We need 100,000 a year of the top frame of an egg slicer, which takes a 20 N push at its front, 37 N from the egg on its wires and 100 N from a leaning hand, and is washed at 70 °C. With the datum on the table under the egg's centre, x along the hinge and y forward, it rests at z = 14 on a lower frame that has a well of 45.5 mm radius, and carries a strung steel ring, 68 mm inside, 88 mm outside and 1.2 mm thick, underside at z = 11.7, with 3.1 × 2.6 mm radial slots at 39 mm radius, at 30°, 150°, 210° and 330°. Two rivets in the ring have 3.5 mm heads that stand 1.2 mm above it, at x = 21.15, y = 32.8 and at x = −21.15, y = −32.8. A sheet cover lies on it at z = 20.6 with a 74 mm hole and hems that fold under the frame's wall, front and rear, over |x| ≤ 20.85, eggs 62 mm long must pass through, and two 3 mm pins at y = −67.5, z = 12.5, knurled to 3.3 mm for 5 mm under their 4.3 mm heads, must turn with it while passing through two hinge parts that fill |x| = 23.2 to 29.35.

The opening is 63.4 mm, which passes a 62 mm egg. Twelve radial webs, 1.2 mm thick at their lower edge, reach down to the ring, so the egg's push goes straight into them. Four studs, staked to 5 mm heads, keep the ring from dropping. A 1 mm gap between ring and rim lets water through.

Each hinge notch is 6.45 mm wide. Outside it a knuckle holds the pin's knurl in a 3.1 mm seat, 0.2 mm under the knurl's size. Inside it a 1.9 mm ear supports the tip, so the pin is held on both sides of the load.

A bead round the opening stands 1.1 mm above the cover's seat and shields the edge of its hole. I mould the frame in ABS, with hollow knuckles to keep the walls even, and stepped side pins for the seats and head recesses.

The part in CadQuery (millimetres):

```python
"""Slicing frame. The top layer: it carries the cover, and shows round the opening, in the notches and under the skirt."""

from math import asin, cos, degrees, radians, sin, tan
import cadquery as cq

FRONT_R, SIDE_ANGLE, REAR_Y, CORNER_R = 56.5, 15, -74, 10
PLATE_REAR_Y = -57.5
WEDGE_TOP = 14
SKIRT_Z = 15.3
TOP = 21
DRAFT = 1
RIB_DRAFT = 0.6
WALL = 1.5
ROOT_R = 0.6
WEB = 1.2
WEBS = 12
ARM_WEB_L = 21                                         # half the length of the straight webs toward the hinge
HINGE_Y, HINGE_Z = -67.5, 12.5
LUG_X, LUG_T, SIDE_PLAY = 24.7, 3, 0.15
EYE_X = LUG_X + LUG_T + SIDE_PLAY
NOTCH_X, NOTCH_W, NOTCH_Y, LINING = (LUG_X + EYE_X) / 2, 2 * LUG_T + 3 * SIDE_PLAY, -59.3, 2
NOTCH_END_Z = 17                                       # the notches' end walls stop above the lugs' sweep
KNUCKLE_Z, KNUCKLE_FRONT_Y, KNUCKLE_HEEL_R, KNUCKLE_R = 7, -60, 2, 6.5
RECESS_D, RECESS_X = 4.6, 36.3
PIN_L = 16.5
SEAT_D = 3.1
BOSS_R = 3.5
POCKET = 4
SPANS = 9
PITCH = 5
SPAN_X = [(i - SPANS // 2) * PITCH for i in range(SPANS)]
OPENING_R, SHELF_Z, BEAD_R, BEAD_W, BEAD_Z, RIM_EDGE_R = 31.7, 20, 36.8, 1.5, 21.7, 0.6
COVER_INSET = 0.3
COVER_EDGE_R = 3.5
COVER_GAP = 0.2
COVER_T, SKIRT_PLAY = 0.4, 0.1
HEM_X = NOTCH_X - NOTCH_W / 2 - LINING - COVER_GAP     # front and rear hems fold round the frame's wall
WIRE_D = 0.3
SLICE_RING_Z, SLICE_RING_W, SLICE_RING_T = 11.7, 10, 1.2   # underside, along which the spans run, width and thickness
LACE_R = 39                                            # the circle of the studs and rivets
RIVET_D = 2
RIVET_HEAD_D = 3.5
RIVET_HEAD_H = 1.2
TAIL_R = (RIVET_D + WIRE_D) / 2
SLICE_STUDS = (30, 150, 210, 330)
STUD_D, STAKE_D, STAKE_H = 2.5, 5, 1                   # heat-staked studs hold the ring
RINSE_GAP = 1                                          # water passes on both sides of the ring
LIP_Z = SLICE_RING_Z + 0.5
CLEAR = 40                                             # a height above everything


def polar(r, angle):
    return r * cos(radians(angle)), r * sin(radians(angle))


def outline(inset):
    """Round in front, tapering to a straight hinge end."""
    r, y = FRONT_R - inset, REAR_Y + inset
    side_x, side_y = polar(r, -SIDE_ANGLE)
    x = side_x - (side_y - y) * tan(radians(SIDE_ANGLE))
    return (
        cq.Sketch()
        .arc((side_x, side_y), (0.0, r), (-side_x, side_y))
        .segment((-x, y))
        .segment((x, y))
        .close()
        .assemble()
        .vertices("<Y")
        .fillet(CORNER_R - inset)
        .reset()
    )


def rounded_polygon(points, radii):
    """A polygon with a radius for each corner."""
    sketch = cq.Sketch().polygon([*points, points[0]])
    for point, radius in zip(points, radii):
        if radius:
            sketch = sketch.reset().vertices(cq.selectors.NearestToPointSelector(point)).fillet(radius)
    return sketch.reset()


def cap(inset, side_gap=0):
    """The cover's form, with its rounded edge, so far inside its outer face, and further in at the sides."""
    return (
        cq.Workplane(origin=(0, 0, SKIRT_Z))
        .placeSketch(outline(COVER_INSET + inset + side_gap))
        .extrude(TOP - SKIRT_Z - inset, taper=DRAFT)
        .faces(">Z").edges()
        .fillet(COVER_EDGE_R - inset - side_gap)
    )


def bar(length, width, z0, z1, draft):
    """A drafted bar, of this length along x and width along y at z0, that grows toward z1."""
    growth = 2 * abs(z1 - z0) * tan(radians(draft))
    return (
        cq.Workplane(origin=(0, 0, z0))
        .rect(length, width)
        .workplane(offset=z1 - z0)
        .rect(length + growth, width + growth)
        .loft()
    )


def hinge_bore(d, x0, x1):
    """A bore on the hinge axis, on both sides."""
    bore = cq.Workplane("YZ", origin=(x0, HINGE_Y, HINGE_Z)).circle(d / 2).extrude(x1 - x0)
    return bore.union(bore.mirror("YZ"))


def webs(r0, z0, z1, *arms):
    """Radial webs, and straight ones toward the hinge at these distances from the middle"""
    spoke = bar(FRONT_R, WEB, z0, z1, RIB_DRAFT).val()
    ribs = cq.Workplane().polarArray(r0 + FRONT_R / 2, 0, 360, WEBS).eachpoint(lambda loc: spoke.moved(loc))
    for x in arms:
        for side in (-1, 1):
            ribs = ribs.add(bar(WEB, 2 * ARM_WEB_L, z0, z1, RIB_DRAFT).translate((side * x, PLATE_REAR_Y, 0)))
    return ribs


def studs(z, root, angles):
    """They pass through a ring whose underside is at z, and are staked below it"""
    stud = (
        cq.Workplane("XZ")
        .polyline([
            (0, root),
            (STUD_D / 2, root),
            (STUD_D / 2 - (root - z) * tan(radians(RIB_DRAFT)), z),
            (STAKE_D / 2, z),
            (STAKE_D / 2, z - STAKE_H),
            (0, z - STAKE_H),
        ])
        .close()
        .revolve(360, (0, 0, 0), (0, 1, 0))
        .faces("<Z").edges()
        .fillet(STAKE_H / 2)
        .val()
    )
    return cq.Workplane().pushPoints([polar(LACE_R, angle) for angle in angles]).eachpoint(lambda loc: stud.moved(loc))


def notches():
    """Both hinge notches; their draft opens them both ways from the skirt's edge."""
    notch = (
        bar(NOTCH_W, 20, SKIRT_Z, SKIRT_Z + 10, RIB_DRAFT)
        .union(bar(NOTCH_W, 20, SKIRT_Z, SKIRT_Z - 10, RIB_DRAFT))
        .translate((NOTCH_X, NOTCH_Y - 10, 0))
    )
    return notch.union(notch.mirror("YZ"))


def knuckle_pockets(way, length):
    """The knuckles are cored above (1) and below (-1) the pins; the longer, upper pockets drain into the frame's open underside"""
    x = NOTCH_X + NOTCH_W / 2 + LINING + POCKET / 2
    growth = 10 * tan(radians(DRAFT))
    start = cq.Sketch().rect(POCKET, length).vertices().fillet(1.2)
    end = cq.Sketch().rect(POCKET + 2 * growth, length + 2 * growth).vertices().fillet(1.2 + growth)
    pocket = (
        cq.Workplane(origin=(x, HINGE_Y - 0.3 + (length - POCKET) / 2, HINGE_Z + way * BOSS_R))
        .placeSketch(start, end.moved(cq.Location(cq.Vector(0, 0, way * 10))))
        .loft()
    )
    return pocket.union(pocket.mirror("YZ"))


def pin_seats(end):
    """Each pin lies in a knuckle and in an ear beyond the notch; its head is sunk in a recess that runs out to this end."""
    return hinge_bore(SEAT_D, RECESS_X - PIN_L, RECESS_X).union(hinge_bore(RECESS_D, RECESS_X, end))


def beside(angle, offset):
    """The place on the ring's circle that lies this far to the left of a span which leaves the centre at this angle."""
    return polar(LACE_R, angle + degrees(asin(offset / LACE_R)))


RIVETS = [beside(-90, SPAN_X[0] - TAIL_R), beside(90, -SPAN_X[-1] - TAIL_R)]

seat, skin, ring_top = COVER_T + SKIRT_PLAY, TOP - COVER_T - WALL, SLICE_RING_Z + SLICE_RING_T
cheek_x, lining_x = NOTCH_X + NOTCH_W / 2, NOTCH_X - (NOTCH_W + LINING) / 2

# the band under the cover's skirt, and the knuckles
side_view = rounded_polygon(
    [(REAR_Y, SKIRT_Z), (REAR_Y + 0.6, KNUCKLE_Z), (KNUCKLE_FRONT_Y - 0.5, KNUCKLE_Z), (KNUCKLE_FRONT_Y, WEDGE_TOP),
     (FRONT_R, WEDGE_TOP), (FRONT_R, SKIRT_Z)],
    [0, KNUCKLE_HEEL_R, KNUCKLE_R, 0, 0, 0],
)
band = (
    cq.Workplane(origin=(0, 0, SKIRT_Z))
    .placeSketch(
        outline(COVER_INSET),
        outline(COVER_INSET + 10 * tan(radians(DRAFT))).moved(cq.Location(cq.Vector(0, 0, -10))),
    )
    .loft()
    .cut(bar(2 * cheek_x - 1, 20, SKIRT_Z, SKIRT_Z - 10, DRAFT).translate((0, NOTCH_Y - 10, 0)))
)
below = (
    cq.Workplane("YZ")
    .placeSketch(side_view)
    .extrude(FRONT_R, both=True)
    .intersect(band)
    # room for the cover's front hem
    .cut(cq.Workplane(origin=(0, FRONT_R, 0)).box(2 * (HEM_X + 2 * COVER_GAP), FRONT_R, CLEAR))
    # the webs reach down to the ring
    .union(cq.Workplane(origin=(0, 0, ring_top)).circle(LACE_R + SLICE_RING_W / 2).extrude(SKIRT_Z - ring_top))
    # ears for the pins' tips, under the notches' inner walls
    .union(
        cq.Workplane("YZ", origin=(0, HINGE_Y, HINGE_Z + BOSS_R / 2))
        .slot2D(3 * BOSS_R, 2 * BOSS_R, 90)
        .extrude(NOTCH_X, both=True)
    )
    .cut(cq.Workplane(origin=(0, REAR_Y, 0)).box(2 * (lining_x - LINING), 2 * (NOTCH_Y - REAR_Y), CLEAR))
)

hollow = (
    cq.Workplane(origin=(0, 0, KNUCKLE_Z - 1))
    .placeSketch(outline(COVER_INSET + seat + WALL - 0.2))
    .extrude(skin - KNUCKLE_Z + 1, taper=DRAFT)
    .faces(">Z").edges()
    .fillet(COVER_EDGE_R - seat - WALL)
    .cut(webs(OPENING_R, LIP_Z, TOP, lining_x, lining_x / 2))  # they bear the ring, and rest on the lower frame
)
for side in (-1, 1):  # the notches' walls, and the pins' bosses
    end_wall = bar(NOTCH_W + LINING, LINING, NOTCH_END_Z, TOP, RIB_DRAFT)
    hollow = hollow.cut(end_wall.translate((side * NOTCH_X, NOTCH_Y + LINING / 2 - 0.3, 0)))
    side_wall = bar(LINING - 0.3, 2 * (NOTCH_Y + LINING - REAR_Y), KNUCKLE_Z - 2, TOP, RIB_DRAFT)
    for x in (lining_x, cheek_x + LINING / 2):
        hollow = hollow.cut(side_wall.translate((side * x, REAR_Y, 0)))
    boss = bar(19, 20, KNUCKLE_Z - 2, TOP, RIB_DRAFT)
    hollow = hollow.cut(boss.translate((side * (cheek_x + 10), HINGE_Y + BOSS_R - 10, 0)))

linings = cap(0).intersect(
    cq.Workplane(origin=(0, 0, SKIRT_Z))
    .pushPoints([(-NOTCH_X, NOTCH_Y + LINING - 10), (NOTCH_X, NOTCH_Y + LINING - 10)])
    .rect(NOTCH_W + 2 * LINING, 20)
    .extrude(10, both=True)
)

# the rim round the opening, with its bead
wall_r = LACE_R - SLICE_RING_W / 2 - RINSE_GAP
rim = (
    cq.Workplane("XZ")
    .placeSketch(rounded_polygon(
        [(OPENING_R, LIP_Z), (wall_r, LIP_Z), (wall_r + 0.3, skin), (BEAD_R + 0.1, skin), (BEAD_R, BEAD_Z), (BEAD_R - BEAD_W, BEAD_Z),
         (BEAD_R - BEAD_W - 0.1, TOP - 0.2), (OPENING_R + 0.2, SHELF_Z)],
        [0, 0, ROOT_R, 0, RIM_EDGE_R, RIM_EDGE_R, 0, RIM_EDGE_R],
    ))
    .revolve(360, (0, 0, 0), (0, 1, 0))
)

part = (
    cap(COVER_T, SKIRT_PLAY)
    .union(linings)
    .union(below)
    .cut(hollow)
    .cut(notches())
    .cut(cq.Workplane().circle(OPENING_R + WALL / 2).extrude(CLEAR))
    .cut(cq.Workplane(origin=(0, 0, skin)).circle(BEAD_R - 1).extrude(CLEAR))
    .union(rim)
    .union(studs(SLICE_RING_Z, skin, SLICE_STUDS))
    # room for the rivets' heads
    .cut(cq.Workplane(origin=(0, 0, ring_top)).pushPoints(RIVETS).circle(RIVET_HEAD_D).extrude(RIVET_HEAD_H + 0.5))
    .cut(knuckle_pockets(1, 2 * POCKET))
    .cut(knuckle_pockets(-1, POCKET))
    .cut(pin_seats(FRONT_R))
)

result = part
```
